The flight controller of a drone needs a flat seat above the power board. Four M3 threaded posts stand at x = ±13 and y = ±54 mm from the middle, all at one height. The controller weighs 75 g, measures 44 x 84 mm, and lies centrally on a soft pad; plugs enter its long sides. A hard landing reaches 6 g. Upright leads pass from 28.5 mm either side of the middle, and the seat should lift out through a round opening of 133 mm just above it. 100 are needed a year.

At 6 g the controller presses with only 4.4 N, so stiffness for a sensor and easy removal matter more than strength. A flat 2 mm plate of 6061 does it at about 35 g. It is cut by laser in one pass, deburred and anodised, with no bends.

It is 54 mm wide, 5 mm more than the controller on each side, and stays 1.5 mm clear of the leads. The length of 120 mm leaves 4.3 mm of metal beyond the 3.4 mm screw holes, whose places follow the posts.

The corners have a radius of 8 mm. Across them the plate measures 127 mm, so it passes the 133 mm opening with about 3 mm to spare on each side.

The model, in CadQuery:

```python
"""Controller tray."""

import cadquery as cq

CLEAR = {3: 3.4, 4: 4.5, 5: 5.5}  # clearance holes, ISO 273 medium
BOARD = dict(hole=(13, 54))
TRAY = dict(width=54, length=120, t=2, corner=8)


def four(x, y):
    return [(x, y), (-x, y), (-x, -y), (x, -y)]


result = (
    cq.Workplane("XY")
    .box(TRAY["width"], TRAY["length"], TRAY["t"], centered=(True, True, False))
    .edges("|Z")
    .fillet(TRAY["corner"])
    .faces(">Z")
    .workplane(origin=(0, 0, 0))
    .pushPoints(four(*BOARD["hole"]))
    .hole(CLEAR[3])
)
```
